Where a motor's 7 mm power cable leaves its terminal box, a gland has to keep out water jets and oil. Design the soft insert.
- It sits on the flat end of a plastic neck with a bore of about 7.4 mm.
- A nut encloses it in a room of 9.2 mm diameter. The room ends in a cone 0.4 mm high that narrows to 7.4 mm.
- With the nut tight, 2.6 mm remain between the neck's end and the cone's top.
- The insert must grip a round rubber jacket, and slide over it by hand at assembly.
- It stands in the air, away from the hot housing.
- One per motor, 50,000 a year.

NBR resists oil and costs less than fluoro-rubber, whose heat resistance is not needed out in the air. The part is a moulded sleeve, parted at the foot of its cone.

Its bore is 6.8 mm, 0.2 mm under the cable, so it touches all round before the nut is tightened and still slides on by hand. The outside is 9.1 mm when free, 0.1 mm under the nut's room. On the cable it stretches to about 9.25 mm, so it touches the room's wall lightly from the start. As the rubber is pressed it can then only close on the cable.

Free length is 3.1 mm. Tightening takes it to 2.6 mm, a squeeze of 16%. The outer end has a cone 0.4 mm high down to 7.4 mm, to match the nut and turn part of its push inward.

CAD program (CadQuery, mm):

```python
"""Power gland seal."""

import cadquery as cq

NUT_BORE = 7.4
GLAND_SEAL_D = 9.1
GLAND_SEAL_L = 3.1
GLAND_CONE = 0.4
CABLE_FIT = 0.2  # free in the neck and tight in the seal
POWER_D = 7

cable = POWER_D

bore, outer = (cable - CABLE_FIT) / 2, GLAND_SEAL_D / 2
seal = (
    cq.Workplane("XZ")
    .polyline(
        [
            (bore, 0),
            (outer, 0),
            (outer, GLAND_SEAL_L - GLAND_CONE),
            (NUT_BORE / 2, GLAND_SEAL_L),
            (bore, GLAND_SEAL_L),
        ]
    )
    .close()
    .revolve(360, (0, 0, 0), (0, 1, 0))
)

result = seal
```
